- Covers the filling opening on top of a laboratory chiller. The user lifts it off with one hand and pours from a jug.
- Should lie flush with the hood's top face, the datum for heights.
- Hood opening: 166 x 135 mm, corner radius 1 mm.
- Support: a level plastic ledge 8 mm below the datum, running all round under the opening's edge. From the opening's centre it spans 78 to 83.5 mm sideways and 63.5 to 68 mm fore and aft. It also catches water that enters at the edge.
- Handle: a plastic pocket grip, body 86 x 30 mm, centred 10.5 mm in front of the opening's centre. Its 92 x 37 mm flange lies on top and its barbs snap in 1.05 mm below the flange. Its front wall is cut away below the sheet over the middle 52 mm, where the fingers hook under the lid.
- Loads: its own weight, which should stay near 2 N, and the pull on the grip.
- Bath vapour below, water and 70% ethanol above.
- 2,000 a year.

A loose cover that is wiped with ethanol and sits over vapour can be plain sheet. I use 1 mm stainless steel 304, lasered, deburred, folded and brushed. The thickness suits the grip, whose barbs leave 1.05 mm.

The plate is 164.5 x 133.5 mm, which gives 0.75 mm of play on each side of the opening. All four edges fold down to a total height of 8 mm. This rim stiffens the thin plate and stands on the ledge, so the top comes out flush without any spacer.

The corners are notched by 2 mm, so the four rims fold without touching and need no weld. Water that gets in there lands on the ledge.

The opening for the grip is 86.2 x 30.2 mm, 0.1 mm clear of its body on each side. The grip's flange hides the cut edge by about 3 mm from above. From below, the fingers touch it at the grip's open front, so its lower corner must be deburred and rounded by about 0.2 mm before the grip goes in.

The sheet weighs about 23.0 cm³ x 7.9 g/cm³ = 182 g, or 1.8 N.

The part in build123d (millimetres):

```python
"""Lid."""

from itertools import pairwise
from build123d import *

SKIN = 1
SHEET = 1.5
LID_W, LID_L, LID_Y, LID_GAP, LID_RIM = 166, 135, 177.5, 0.75, 8
GRIP_Y = 167
POCKET_W = 82
POCKET_L = 26
UP = (0, 0, 1)


def front(y):
    """The plane at y as seen from the front; it faces the viewer."""
    return Plane.XZ.offset(-y)


def folded(plane, corners, length, t=SHEET, radii=None):
    """Sheet folded at right angles along its outside corners, anticlockwise, with outside radii of 2 t unless given."""
    outer, radii = [Vector(c) for c in corners], radii or [2 * t] * (len(corners) - 2)
    ways = [(b - a).normalized() for a, b in pairwise(outer)]
    with BuildPart() as sheet:
        with BuildSketch(plane):
            with BuildLine():
                ends = []
                for depth in (0, t):
                    shifts = [Vector(UP).cross(way) * depth for way in ways]
                    starts = [p + way * r + shift for p, way, r, shift in zip(outer, ways, [0, *radii], shifts)]
                    stops = [p - way * r + shift for p, way, r, shift in zip(outer[1:], ways, [*radii, 0], shifts)]
                    for start, stop in zip(starts, stops):
                        Line(start, stop)
                    for stop, start, r in zip(stops, starts[1:], radii):
                        RadiusArc(stop, start, depth - r)
                    ends.append((starts[0], stops[-1]))
                for end in zip(*ends):
                    Line(*end)
            make_face()
        extrude(amount=length)
    return sheet.part


def rimmed(x, y, rim, t):
    """A plate of these half sizes, with its four edges folded down."""
    with BuildPart() as plate:
        add(folded(front(y - 2 * t), [(x, -rim), (x, 0), (-x, 0), (-x, -rim)], 2 * (y - 2 * t), t))
        add(folded(Plane.YZ.offset(2 * t - x), [(y, -rim), (y, 0), (-y, 0), (-y, -rim)], 2 * (x - 2 * t), t))
    return plate.part


with BuildPart() as lid:
    add(rimmed(LID_W / 2 - LID_GAP, LID_L / 2 - LID_GAP, LID_RIM, SKIN))
    with BuildSketch():
        with Locations((0, GRIP_Y - LID_Y)):
            RectangleRounded(POCKET_W + 4.2, POCKET_L + 4.2, 2)
    extrude(amount=-SKIN, mode=Mode.SUBTRACT)

result = lid.part
```
